- Carries battery, power board and weights inside a round hull, about 0.6 kg, either way up.
- Datum: y from the tail axis toward the nose, z from the hull axis.
- Hull: 68 mm bore, y = 216 to 236; at y = 202 to 212 a rib of 61 mm bore with two side slots, 3.6 mm high, centred on z = −20.5, 55 mm across. The part slides in from the nose end.
- Collar: rear face y = 291, bore 61 mm. A bracket lies on top of the part inside it: M3 at x = ±8, y = 301.
- Power board above, on M3 pillars: x = ±20.5, y = 100 and 166.
- Ballast below: M4 at y = 249.5 and 279.5.
- Trim weight below: two M4 screws, 14 mm apart, sliding ±17 mm about y = 145.
- Battery: 37 × 68 mm, centred on y = 208, with a 25 mm strap at y = 198.
- Servo behind the part: its base at y = 86.7.
- 150 a year.

One flat board can hold everything if it slides in like a drawer. Phenolic laminate, 3 mm thick, is stiff, insulates under the power board and is routed without a tool of its own.

Its underside lies at z = −22. There the 68 mm bore is 51.9 mm wide, so the tray is 51.5 mm. The bore carries it once it has sunk by 0.2 mm, and the 3.6 mm slots keep it from rising by more than 0.3 mm, so it has 0.5 mm of play either way up. The rear end, at y = 89, narrows to 40 mm over 10 mm, so it finds the bore without aiming.

At the front the full width wouldn't enter the collar, whose bore is 42 mm wide at this height. A 30 mm tongue goes in instead, with the bracket's two holes.

A slot of 52 × 4.5 mm gives the trim screws their travel, and its ends stop them. Two slots beside the battery pass the strap. The M3 holes are countersunk below, so no head catches on the way in.

The model, in CadQuery:

```python
"""Tray. y runs as in the brief; z = 0 is the underside, which lies at z = -22 in the hull."""

import cadquery as cq

M3_CLEAR = 3.4
M3_SINK = 6.8
M4 = 4
M4_CLEAR = 4.5
COLLAR_Y = 315
SPIGOT_L = 24
TRAY_T = 3
TRAY_W = 51.5
TRAY_FROM = 89
TRAY_ROUND = 2
TIP_W, TIP_L = 40, 10  # the tapered tip finds the 68 mm bore long before the ballast reaches the hull
TRAY_TO = COLLAR_Y - SPIGOT_L
TONGUE_W, TONGUE_L, TONGUE_SCREWS = 30, 16, [(-8, 10), (8, 10)]
BALLAST_Y = 264.5
BALLAST_SCREWS = (-15, 15)
TRIM_Y = 145
TRIM_TRAVEL = 17
TRIM_SCREWS = (-7, 7)
BATTERY_W = 37
STRAP_W = 25
STRAP_SLOT = 3
STRAP_Y = 198
POWER_Y = 133
POWER_HOLES = [(x, y) for x in (-20.5, 20.5) for y in (-33, 33)]

STRAP_SLOTS = [(side * (BATTERY_W + STRAP_SLOT) / 2, STRAP_Y) for side in (-1, 1)]
PILLAR_SPOTS, TONGUE_SPOTS = [(x, POWER_Y + y) for x, y in POWER_HOLES], [(x, TRAY_TO + y) for x, y in TONGUE_SCREWS]
BALLAST_SPOTS = [(0, BALLAST_Y + y) for y in BALLAST_SCREWS]

w, t, end = TRAY_W / 2, TONGUE_W / 2, TRAY_TO - 1
half = [(TIP_W / 2, TRAY_FROM), (w, TRAY_FROM + TIP_L), (w, end), (t, end), (t, TRAY_TO + TONGUE_L)]

tray = (
    cq.Workplane("XY")
    .polyline(half + [(-x, y) for x, y in half[::-1]])
    .close()
    .extrude(TRAY_T)
    .edges("|Z")
    .filter(lambda e: e.Center().y > end - 1)
    .fillet(TRAY_ROUND)
)

slots = (
    cq.Workplane("XY")
    .pushPoints([(0, TRIM_Y)])
    .slot2D(2 * (TRIM_SCREWS[1] + TRIM_TRAVEL) + M4, M4_CLEAR, 90)
    .pushPoints(STRAP_SLOTS)
    .slot2D(STRAP_W + STRAP_SLOT, STRAP_SLOT, 90)
    .pushPoints(BALLAST_SPOTS)
    .circle(M4_CLEAR / 2)
    .extrude(TRAY_T)
)
tray = tray.cut(slots)

# countersunk from the underside; the "YX" plane looks down and takes (y, x)
tray = (
    tray.copyWorkplane(cq.Workplane("YX"))
    .pushPoints([(y, x) for x, y in PILLAR_SPOTS + TONGUE_SPOTS])
    .cskHole(M3_CLEAR, M3_SINK, 90)
)

result = tray
```
